This housing carries the bevel pinion of a model truck's axle and closes the axle's gear case. Each truck has four, so 800 a year.

Measure z outward along the pinion from the axle's centre. The gear case has a 37 mm bore and a flat face, 45 mm high, at z 9. It has six M2 threads on a 41 mm circle, the first at the top. Inside, a crown wheel turns with a radius of 16.2 mm and reaches 9 mm to one side of the pinion's axis.

The pinion runs in a 5 x 16 x 5 ball bearing at z 17 to 22, put in from the inside. Its yoke has an 8 mm journal in an 8 x 12 x 3.5 bearing at z 26.5 to 30, put in from the outside. Between them the yoke's hub is 8 mm thick.

The teeth press sideways with up to 350 N at z 14. The case holds grease; outside there is mud.

Everything here is round about one axis, so I turn it from 6061-T6 bar and mill only the ribs and holes.

The load hangs outside the bearings. Levers give 350 × 14.25 / 8.75 = 570 N on the inner one and 220 N on the outer. Both seats are therefore in one piece, with a lip of 10.8 mm bore between them that stops both outer rings. A 0.5 mm relief keeps it off the larger bearing's shield.

A 36.95 mm spigot, 1.2 mm long, centres the housing in the case, and a 2.5 mm flange takes six M2 screws. The inside opens as a cone to 34 mm, to clear the crown wheel.

Outside, the body steps down from 36.6 to 15.5 mm. That leaves walls of 2 mm and 1.75 mm at the bearings. Six ribs, 2.2 mm thick, tie the nose back to the flange, and the screws sit between them. Paint guards the metal against wet mud. The bearing seats, the spigot and the flange's inner face are masked: a coat of 0.03 mm would bring the spigot to 37.01 mm, too big for the case.

Paint doesn't close the nose. The metal shields of an MR128ZZ stop short of the inner ring, so mud could creep through it into the grease. The outer bearing is therefore an MR128-2RS, whose rubber seals touch that ring. They drag a little on the pinion. It is also 8 x 12 x 3.5, so it needs no other seat.

The part in build123d (millimetres):

```python
"""Pinion housing. A 625 bearing behind the pinion's teeth and an MR128-2RS, sealed against mud, on its yoke's hub, with a lip between them."""

from math import acos, atan2, cos, degrees, hypot, radians, sin, tan
from build123d import *

RUN = 0.05
LEAD = 0.3
CLEAR = {1.6: 1.8, 2: 2.2, 2.5: 2.7, 3: 3.2, 4: 4.3}
BANJO_R = 22.5
BANJO_BORE = 37
BANJO_Y = 9
FLANGE_T = 2.5
FLANGE_CIRCLE = 41
PINION_BACK = 17
PINION_NOSE = 30
ADD = Mode.ADD
CUT = Mode.SUBTRACT
X, Y, Z = Vector(1, 0, 0), Vector(0, 1, 0), Vector(0, 0, 1)


def polar(r, angle, centre=(0, 0)):
    return centre[0] + r * cos(radians(angle)), centre[1] + r * sin(radians(angle))


def bolt_circle(d, count, start=0):
    return [polar(d / 2, start + 360 * k / count) for k in range(count)]


def face_of(runs):
    """The face inside lines (two points) and arcs (three)."""
    face = Face(Wire([(Edge.make_line if len(run) == 2 else Edge.make_three_point_arc)(*run) for run in runs]))
    return face if face.normal_at().Z > 0 else -face


def outline(corners):
    """A face through the corners, each rounded by its radius."""
    points, ends = [Vector(*c[:2]) for c in corners], []
    for k, (corner, p) in enumerate(zip(corners, points)):
        if len(corner) < 3 or not corner[2]:
            ends.append([p])
            continue
        back, on = (points[k - 1] - p).normalized(), (points[(k + 1) % len(points)] - p).normalized()
        half = acos(back.dot(on)) / 2
        reach, rise = corner[2] / tan(half), corner[2] / sin(half) - corner[2]
        ends.append([p + back * reach, p + (back + on).normalized() * rise, p + on * reach])
    runs = [run for before, here in zip(ends[-1:] + ends, ends) for run in ([before[-1], here[0]], here)]
    return face_of(run for run in runs if (run[0] - run[-1]).length > 1e-6)


def oblong(u0, u1, v0, v1, r=0):
    return [(u0, v0, r), (u1, v0, r), (u1, v1, r), (u0, v1, r)]


def turned_by(corners, angle, shift=(0, 0)):
    return [(*polar(hypot(*c[:2]), degrees(atan2(c[1], c[0])) + angle, shift), *c[2:]) for c in corners]


def circles(d, *centres):
    with BuildSketch() as sketch:
        with Locations(*(centres or [(0, 0)])):
            Circle(d / 2)
    return sketch.sketch


def sketch_plane(axis, at):
    return {"x": Plane.YZ.offset(at), "y": Plane.XZ.offset(-at), "z": Plane.XY.offset(at)}[axis]


def pad(axis, a, b, *shapes, mode=ADD):
    """Extrudes the sketches along the axis from a to b."""
    faces = [face for shape in shapes for face in (sketch_plane(axis, a) * (outline(shape) if isinstance(shape, list) else shape)).faces()]
    extrude(faces, amount=abs(b - a), dir={"x": X, "y": Y, "z": Z}[axis] * (1 if b > a else -1), mode=mode)


def pocket(axis, a, b, *shapes):
    pad(axis, a, b, *shapes, mode=CUT)


def holes(axis, a, b, d, *centres):
    pocket(axis, a, b, circles(d, *centres))


def spin(profile, mode=ADD, at=Location()):
    """Revolves the corners (radius, z) about z."""
    revolve((at * Plane.XZ.location * outline(profile)).faces(), Axis.Z.located(at), mode=mode)


def seat(axis, mouth, floor, d, *centres):
    """Bores with a lead-in."""
    holes(axis, mouth, floor, d, *centres)
    way = {"x": X, "y": Y, "z": Z}[axis] * (1 if floor > mouth else -1)
    for centre in centres or [(0, 0)]:
        spin([(0, 0), (d / 2 + LEAD, 0), (d / 2, LEAD), (0, LEAD)], CUT, place(*sketch_plane(axis, mouth).from_local_coords(centre), up=way))


def stepped(start, *steps, bore=0, lead=LEAD, heel=True):
    """The profile of a shaft or bush: steps of (diameter, z where it ends), with a lead-in at its end and at its heel."""
    corners, z = [], start
    for d, end in steps:
        corners += [(d / 2, z), (d / 2, end)]
        z = end
    if lead:
        (r0, z0), (r1, z1) = corners[0], corners[-1]
        corners = [*([(r0 - lead, z0), (r0, z0 + lead)] if heel else corners[:1]), *corners[1:-1], (r1, z1 - lead), (r1 - lead, z1)]
    return [(bore / 2, start), *corners, (bore / 2, z)]


def place(x=0, y=0, z=0, up=Z, along=None):
    """A place with the piece's z along up and its x along along."""
    if along is None:
        along = Y if abs(up.X) > 0.9 else X
    return Plane((x, y, z), x_dir=along - up * along.dot(up) / up.dot(up), z_dir=up).location


FLANGE_SCREWS = bolt_circle(FLANGE_CIRCLE, 6, 90)
BEARINGS = {"MR105": (5, 10, 4), "MR106": (6, 10, 3), "MR128": (8, 12, 3.5), "625": (5, 16, 5), "6700": (10, 15, 4)}
SEAT_FIT = 0.006  # within N7; it leaves the bearing its play
SEATS = {name: outside - SEAT_FIT for name, (_, outside, _) in BEARINGS.items()}
PINION_HUB_Y = PINION_BACK + BEARINGS["625"][2]


def flange_corners():
    """The inner cone, the spigot and the flange, from the inside outward."""
    spigot = (BANJO_BORE - RUN) / 2
    return [(10, PINION_BACK), (16.5, 11), (17, BANJO_Y - 1.2), (spigot - 0.3, BANJO_Y - 1.2), (spigot, BANJO_Y - 0.9), (spigot, BANJO_Y), (BANJO_R, BANJO_Y), (BANJO_R, BANJO_Y + FLANGE_T)]


lip, top = 5.4, BANJO_Y + FLANGE_T
with BuildPart() as bays:  # the room between the six ribs
    pad("z", top, PINION_NOSE, circles(2 * BANJO_R + 6))
    spin(stepped(top, (36.6, 14.5), (29, 19.5), (20, 24.5), (15.5, PINION_NOSE), lead=0), CUT)
    pocket("z", top, PINION_NOSE, *(turned_by(oblong(-30, 30, -1.1, 1.1), 60 * k) for k in range(3)))
with BuildPart() as part:
    spin([*flange_corners(), (21, 15), (9, PINION_NOSE), (lip, PINION_NOSE), (lip, PINION_BACK)])
    seat("z", PINION_NOSE, PINION_NOSE - BEARINGS["MR128"][2], SEATS["MR128"])
    seat("z", PINION_BACK, PINION_HUB_Y, SEATS["625"])
    holes("z", PINION_BACK, PINION_HUB_Y + 0.5, 13.5)
    add(bays.part, mode=CUT)
    holes("z", BANJO_Y, top, CLEAR[2], *FLANGE_SCREWS)

result = part.part
```
